- Carries a crane drive's tyred wheel and turns it from a gearbox at one end. A fast shaft from the motor runs through it.
- Stations in mm from the tyre's middle, plus toward the gearbox.
- Wheel hub: bore 35 H7, -20 to 20, key 10 x 8 x 36. Hub and nut (M35 x 1.5, 11 long) come off toward the motor.
- Bearings: 6006 at -46.5 to -33.5, 6007 at 37 to 51. Oil seal for 40 mm at 27 to 34.
- Output gear: 65.5 to 91.5, put on by hand after the 6007 and a spacer. Its end has a 41 mm recess from 88, for a ring that keeps it on.
- Inside: 20 mm coupling, -46 to -15; bearing 12 x 21 x 5 from -12; fast shaft 13.6 thick, 15 from station 62; seal and needle bearing, both 21 outside, 71.5 to 88.5.
- Torque 45 N m, peak 105; tyre load 2,550 N.
- 1,500 a year.

Parts go on from both ends, so the outside steps down each way from a 40 mm collar. The collar stops the hub on one side and the 6007 on the other, and the oil seal runs on it.

Toward the motor come the 35 mm wheel seat, the M35 thread and a 30 mm bearing seat, so hub and nut slide off over the end. Toward the gearbox the gear sits on a spline 34 mm over its tips, which the 35 mm bearing passes.

A key would not do there. The needle bearing needs a 21 mm bore, and a keyway 5 mm deep would leave 17 - 5 - 10.5 = 1.5 mm of wall. The spline's 32 teeth of module 1 leave over 4 mm round the bearing. The wheel's keyway does leave as little, 17.5 - 5 - 11 = 1.5 mm, over the ring groove beside the 12 x 21 x 5 bearing. It will do there: the middle of the wall encloses about 600 mm2, so even the whole peak torque shears it with only 105,000 / (2 x 600 x 1.5) = 58 MPa, and no needle bearing takes its roundness from it.

Between its 21 mm ends the bore is 17 mm, 1 mm clear of the fast shaft at its thickest.

It is turned from tempered 42CrMo4, which can be induction hardened just where the seal runs. The spline is hobbed and the seats are ground.

The model, in build123d:

```python
"""Hollow shaft. Carries the drive wheel, and in its bore the pinion shaft and the coupling"""

import math
from build123d import *

TIGHT = 0.01
SLIP = 0.04  # half of it is the play of the wheel's keyed seat, off the shaft
EDGE = 0.5  # the usual chamfer
RELIEF, RELIEF_W = 0.4, 1.3  # for the grinding wheel at a shoulder: off the diameter, and its width
FACE_Y = 55
HUB_L = 40
SHAFT_D, SHAFT_BORE, COLLAR_D = 35, 17, 40
WHEEL_NUT_RELIEF = (32.7, 3)
TAIL_Y = -46.5
INPUT_BEARING_Y = -12
B6006 = (30, 55, 13)
B6007 = (35, 62, 14)
B6801 = (12, 21, 5)
HK1512 = (15, 21, 12)
NEEDLE_SEAT_D = HK1512[1] - 2 * TIGHT
GROOVE_21 = (22, 1.1)
GROOVE_34 = (32.3, 1.3)
PINION_SEAL = (15, 21, 5)
WHEEL_KEY = (10, 8, 36, 5, 3.3)
MAIN_BEARING_AT = -18
SPLINE = (1, 32, 32, 0)
SPLINE_NECK_D = 29.4
PINION_BACKLASH, WHEEL_BACKLASH = 0.02, 0.1  # off a tooth's thickness; the spline is cut as a wheel
OUTPUT_GEAR_AT = 10.5
OUTPUT_GEAR_W = 26
GEAR_RING_AT = 33
NEEDLE_AT = 21.5
NECK_L = 12
ON = (Align.CENTER, Align.CENTER, Align.MIN)


def polar(r, degrees):
    return r * math.cos(math.radians(degrees)), r * math.sin(math.radians(degrees))


SPIRAL_RINGS = (FACE_Y + NEEDLE_AT + HK1512[2], INPUT_BEARING_Y - GROOVE_21[1])  # before needle cup and input bearing


def outline(*corners, on=Plane.XY, grown=0):
    """A sketch through corners (u, v) or (u, v, radius)."""
    points = [c[:2] for c in corners]
    clockwise = sum(a[0] * b[1] - a[1] * b[0] for a, b in zip(points, points[1:] + points[:1])) < 0
    with BuildSketch(on) as sketch:
        Polygon(*(points[::-1] if clockwise else points), align=None)
        for u, v, radius in (c for c in corners if len(c) == 3):
            fillet(sketch.vertices().sort_by_distance((u, v, 0))[0], radius)
        if grown:
            offset(amount=grown, kind=Kind.INTERSECTION)
    return sketch.sketch


def half_section(*corners):
    """The half section (r, z) of a round piece."""
    return outline(*corners, on=Plane.XZ)


def spans(start, *steps):
    """A shaft from z = start, by steps (diameter, end) or, for a cone, (diameter, end, diameter there), as the two corners (r, z) of each step."""
    return [((d / 2, z), ((cone or [d])[0] / 2, end)) for z, (d, end, *cone) in zip((start, *(step[1] for step in steps)), steps)]


def stepped(start, *steps, lead=EDGE):
    """The half section of a solid shaft, chamfered at both ends; a negative lead flares the ends of a bore."""
    (first, _), *corners, (last, end) = dict.fromkeys(corner for span in spans(start, *steps) for corner in span)
    return half_section((0, start), (first - lead, start), (first, start + abs(lead)), *corners, (last, end - abs(lead)), (last - lead, end), (0, end))


def seat_to(d, shoulder):
    """The steps of a ground seat that ends at a shoulder."""
    return (d, shoulder - RELIEF_W), (d - RELIEF, shoulder)


def seat_from(shoulder, d, end):
    return (d - RELIEF, shoulder + RELIEF_W), (d, end)


def teeth(stage, pinion):
    """Module, number, shift and backlash of a stage's pinion or wheel."""
    return (stage[0], stage[1], stage[3], PINION_BACKLASH) if pinion else (stage[0], stage[2], -stage[3], WHEEL_BACKLASH)


def tip_d(stage, pinion):
    module, count, shift, _ = teeth(stage, pinion)
    return module * (count + 2 + 2 * shift)


def tooth_gaps(stage, pinion, z=0, beyond=0.1):
    """The gaps of involute teeth, 20 degrees, with a tooth on +x; their flanks run so many modules beyond the tips."""
    (module, count, shift, backlash), angle = teeth(stage, pinion), math.radians(20)
    pitch = module * count / 2
    base, root, top = pitch * math.cos(angle), pitch + module * (shift - 1.25), tip_d(stage, pinion) / 2 + beyond * module
    thick, foot = module * (math.pi / 2 + 2 * shift * math.tan(angle)) - backlash, max(base, root)

    def flank(r):
        roll = math.acos(min(base / r, 1))
        return polar(r, 180 / count - math.degrees(thick / (2 * pitch) + math.tan(angle) - angle - math.tan(roll) + roll))

    with BuildSketch() as gap:
        with BuildLine():
            Polyline((root, 0), *map(flank, sorted({root, foot})))
            ThreePointArc(flank(foot), flank((2 * foot + top) / 3), flank(top))
            Line(flank(top), (top + module, 0))
            mirror(about=Plane.XZ)
        make_face()
    with BuildSketch(Plane.XY.offset(z)) as sketch:
        with PolarLocations(0, count, 180 / count):
            add(gap.sketch)
    return sketch.sketch


def key_plane(d, key, z):
    """The floor of a shaft's keyway, on its +x side."""
    return Plane((d / 2 - key[3], 0, z), x_dir=(0, 0, 1), z_dir=(1, 0, 0))


def keyseat(d, key, z):
    with BuildSketch(key_plane(d, key, z)) as sketch:
        SlotOverall(key[2], key[0])
    return sketch.sketch


def hollow_shaft_steps():
    """The outside and the bore; z counts from the middle of the tyre toward the gearbox."""
    w, (relief, relief_w), tips, (root, width) = HUB_L / 2, WHEEL_NUT_RELIEF, tip_d(SPLINE, False), GROOVE_34
    tail, bearing, gear, groove = TAIL_Y + B6006[2], FACE_Y + MAIN_BEARING_AT, FACE_Y + OUTPUT_GEAR_AT, FACE_Y + GEAR_RING_AT
    return ((TAIL_Y, *seat_to(B6006[0] + TIGHT, tail), (SHAFT_D - 2, tail + 1, SHAFT_D), (SHAFT_D, -w - relief_w / 2), (relief, relief_w / 2 - w), *seat_to(SHAFT_D - SLIP / 2, w),
             (COLLAR_D, bearing - 2), (COLLAR_D, bearing, COLLAR_D - 1.4), *seat_from(bearing, B6007[0] + TIGHT, gear - NECK_L), (SPLINE_NECK_D, gear),
             (tips, groove), (root, groove + width), (tips, gear + OUTPUT_GEAR_W)),
            (TAIL_Y, (B6801[1], INPUT_BEARING_Y + B6801[2]), (SHAFT_BORE, FACE_Y + NEEDLE_AT - PINION_SEAL[2]), (NEEDLE_SEAT_D, gear + OUTPUT_GEAR_W)))


outside, bore = hollow_shaft_steps()
with BuildPart() as shaft:
    revolve(stepped(*outside), Axis.Z)
    revolve(stepped(*bore, lead=-EDGE), Axis.Z, mode=Mode.SUBTRACT)
    with Locations(*[(0, 0, z) for z in SPIRAL_RINGS]):
        Cylinder(GROOVE_21[0] / 2, GROOVE_21[1], align=ON, mode=Mode.SUBTRACT)
    extrude(keyseat(SHAFT_D, WHEEL_KEY, 0), amount=WHEEL_KEY[1], mode=Mode.SUBTRACT)
    extrude(tooth_gaps(SPLINE, False, FACE_Y + OUTPUT_GEAR_AT), amount=OUTPUT_GEAR_W, mode=Mode.SUBTRACT)

result = shaft.part
```
